Two of these run front to back in the base of a small engraving mill, between end plates 200 mm apart; that makes 1,200 a year. Taking the middle of the length and of the height as datum, each end plate is held by two M5 screws at ±10 mm in height. The inner face carries a linear rail, 175 mm long and 9 mm wide, at datum height, with M3 screws every 40 mm from the middle; its foot lies 19.5 mm from the outer face. On the outer face a gantry plate is located by two 5 mm dowels that stand out 5 mm, at datum height, 36 and 92 mm toward the rear, and is held by four M5 screws at ±10 mm in height, 44 and 78 mm toward the rear. The table can put 50 N on the rail anywhere along it, in dust and chips.

Screws 20 mm apart at the ends and along the side suggest stock 20 × 40 mm slotted profile in 6063. Its two cores are tapped M5, 16 mm deep, for the end plates, and its outer slots take sliding nuts for the gantry plate, so those four screws need no machining at all.

The rail lies on the 13.8 mm land between two slots. An extruded face is not a good enough reference, so I mill a seat 9.1 mm wide and 0.5 mm deep, and the rail is pushed against one edge of it. That leaves a 4.5 mm wall, which gives the M3 screws nine threads.

The dowel holes are reamed to 5.02 mm through the 5 mm wall of the outer land, a slip fit so that the gantry plate can be drawn off. The ends are milled after sawing, because the end plates seat on them. 50 N over a 200 mm span is a light load for this section.

The model, in build123d:

```python
"""Side member. The rail's seat is on top, the gantry plate's face below; x runs toward the rear."""

from functools import cache
from build123d import *

LEAD_IN = 0.5  # chamfer at a bore's mouth, unless another is given
CELL = 20
SLOT_MOUTH, SLOT_LIP = 6.2, 1.8
SLOT_WIDE, SLOT_SHOULDER = 11, 3.5
SLOT_FLOOR, SLOT_DEPTH = 5.8, 6.1
SLOT_NOTCH = 0.4  # centre line in the slot's floor
CORE_D, CORE_THREAD = 4.2, 16  # tapped M5
VOID_W, VOID_H, VOID_CORNER = 12.2, 10, 2.2
PROFILE_R = 1.5
BASE_L = 200
RAIL_PITCH = 20
RAIL_SEAT_W, RAIL_SEAT = 9.1, 0.5  # milled into the profiles; each rail is pushed against its seat's lower edge
GANTRY_DOWEL_Y = (36, 92)
GANTRY_SLIP = 5.02
DOWEL_LEAD_IN = 0.3
DOWN = (Align.CENTER, Align.CENTER, Align.MAX)
SIDES = (-1, 1)


def row(count, pitch):
    return [(k - (count - 1) / 2) * pitch for k in range(count)]


def facing(origin, z_dir, x_dir=None):
    """A place whose z axis points along z_dir."""
    return Location(Plane(origin, x_dir=x_dir or ((0, 1, 0) if z_dir[0] else (1, 0, 0)), z_dir=z_dir))


LONG_HOLES = row(9, RAIL_PITCH)
MEMBER_DOWELS = [(y, 0) for y in GANTRY_DOWEL_Y]


def bore(d, depth, lead_in=LEAD_IN):
    """The room of a bore with a chamfered mouth, from z = 0 down."""
    with BuildPart() as p:
        Cylinder(d / 2, depth, align=DOWN)
        Cone(d / 2, d / 2 + lead_in, lead_in, align=DOWN)
    return p.part


def places(points, z, way=1):
    """Places on a face at height z that looks up (1) or down (-1)."""
    return Locations(*[facing((x, y, z), (0, 0, way)) for x, y in points])


def slot_outline():
    """A T-slot whose mouth lies at the origin and opens toward +y."""
    half = [(SLOT_MOUTH / 2, 0), (SLOT_MOUTH / 2, -SLOT_LIP), (SLOT_WIDE / 2, -SLOT_LIP), (SLOT_WIDE / 2, -SLOT_SHOULDER),
            (SLOT_FLOOR / 2, -SLOT_DEPTH), (1.5 * SLOT_NOTCH, -SLOT_DEPTH)]
    return [(-x, y) for x, y in half] + [(0, -SLOT_DEPTH - SLOT_NOTCH)] + half[::-1]


@cache
def profile_section(cells):
    """Series 20 profile, so many cells wide."""
    with BuildSketch() as s:
        RectangleRounded(cells * CELL, CELL, PROFILE_R)
        mouths = [Location((u, side * CELL / 2), 90 - 90 * side) for u in row(cells, CELL) for side in SIDES]
        with Locations(*mouths, *[Location((side * cells * CELL / 2, 0), -90 * side) for side in SIDES]):
            Polygon(*slot_outline(), align=None, mode=Mode.SUBTRACT)
        with GridLocations(CELL, 0, cells, 1):
            Circle(CORE_D / 2, mode=Mode.SUBTRACT)
        with GridLocations(CELL, 0, cells - 1, 1):
            add(octagon(VOID_W, VOID_H, VOID_CORNER), mode=Mode.SUBTRACT)
    return s.sketch


def octagon(wide, high, corner):
    with BuildSketch() as s:
        Rectangle(wide, high)
        chamfer(s.vertices(), corner)
    return s.sketch


def profile(cells, length, cores, rails=()):
    """A length of profile along x, with the given cores tapped M5 at both ends, and seats for rails on top."""
    with BuildPart() as p:
        extrude(Plane.YZ * profile_section(cells), length / 2, both=True)
        with Locations(*[facing((s * length / 2, y, 0), (s, 0, 0)) for s in SIDES for y in cores]):
            Cylinder(5 / 2, CORE_THREAD, align=DOWN, mode=Mode.SUBTRACT)
        for y in rails:
            with Locations((0, y, CELL / 2)):
                Box(length, RAIL_SEAT_W, RAIL_SEAT, align=DOWN, mode=Mode.SUBTRACT)
    return p.part


with BuildPart() as p:
    add(profile(2, BASE_L, row(2, CELL), rails=[0]))
    with places([(x, 0) for x in LONG_HOLES[::2]], CELL / 2):
        Hole(3 / 2, CELL / 2)  # M3 for the Y rail
    with places(MEMBER_DOWELS, -CELL / 2, -1):
        add(bore(GANTRY_SLIP, CELL / 2, DOWEL_LEAD_IN), mode=Mode.SUBTRACT)

result = p.part
```
